Each ear of a small classroom robot holds a light sensor up above the lid of its head. 2,000 a year, two per robot.

Datum: the middle of the ear's foot on the lid, v up along the ear.
- Sensor board: 18.5 wide, 26 long, lower edge at v 4.8, 2.4 g. It has M3 lugs at x 0, v 31.8 and at x -10.3, v 18.3. Spacer rings 6.5 across stand between it and the ear.
- Two brackets behind the ear, 2.5 thick, centred on x ±7.75. Their tabs pass through the ear from v 4 to 13 and set its lean.
- It is seen from the front, so little should show round the board.

The board hides most of the ear, so the ear follows it: a plate 18 x 30.5 mm, a little narrower than the board. Where the board's lugs stand out, the ear has round lugs of the same 6.5 mm diameter as the rings, each with a 3.2 mm hole. Ring, lug and screw then line up, and little else shows.

The brackets lie flush with the ear's edges. Their tabs therefore enter notches open to the side, 2.5 mm deep and 9.2 high for tabs of 9 mm. Open notches let the ear slide on at its lean, where closed slots would leave no sheet outside them.

With only a few grams to hold, 2.5 mm MDF is stiff enough, and a laser cuts the lugs as easily as a straight edge. Left and right ears are the same piece, both with the side lug at the same hand, as the boards are.

The part in CadQuery (millimetres):

```python
"""Ear."""

import cadquery as cq

T = 2.5  # MDF sheet
FIT = 0.2  # a slot over its tab
M3_HOLE = 3.2
RING_D = 6.5  # spacer ring, and the lug that carries it
EAR_W = 18
EAR_H = 30.5
EAR_TAB_LOW, EAR_TAB_HIGH, EAR_MODULE_V = 4, 13, 4.8
GUSSET_X = EAR_W / 2 - T / 2
MODULE_END_HOLE, MODULE_SIDE_HOLE = (0, 27), (-10.3, 13.5)
MODULE_HOLES = [MODULE_END_HOLE, MODULE_SIDE_HOLE]
TAB_MID = (EAR_TAB_LOW + EAR_TAB_HIGH) / 2

ear = (
    cq.Workplane("XY")
    .moveTo(0, EAR_H / 2)
    .rect(EAR_W, EAR_H)
    .extrude(T)
    .pushPoints([(-GUSSET_X, TAB_MID), (GUSSET_X, TAB_MID)])
    .rect(T, EAR_TAB_HIGH - EAR_TAB_LOW + FIT)
    .cutBlind(T)
    .center(0, EAR_MODULE_V)
    .pushPoints(MODULE_HOLES)
    .circle(RING_D / 2)
    .extrude(T)
    .pushPoints(MODULE_HOLES)
    .circle(M3_HOLE / 2)
    .cutBlind(T)
)

result = ear
```
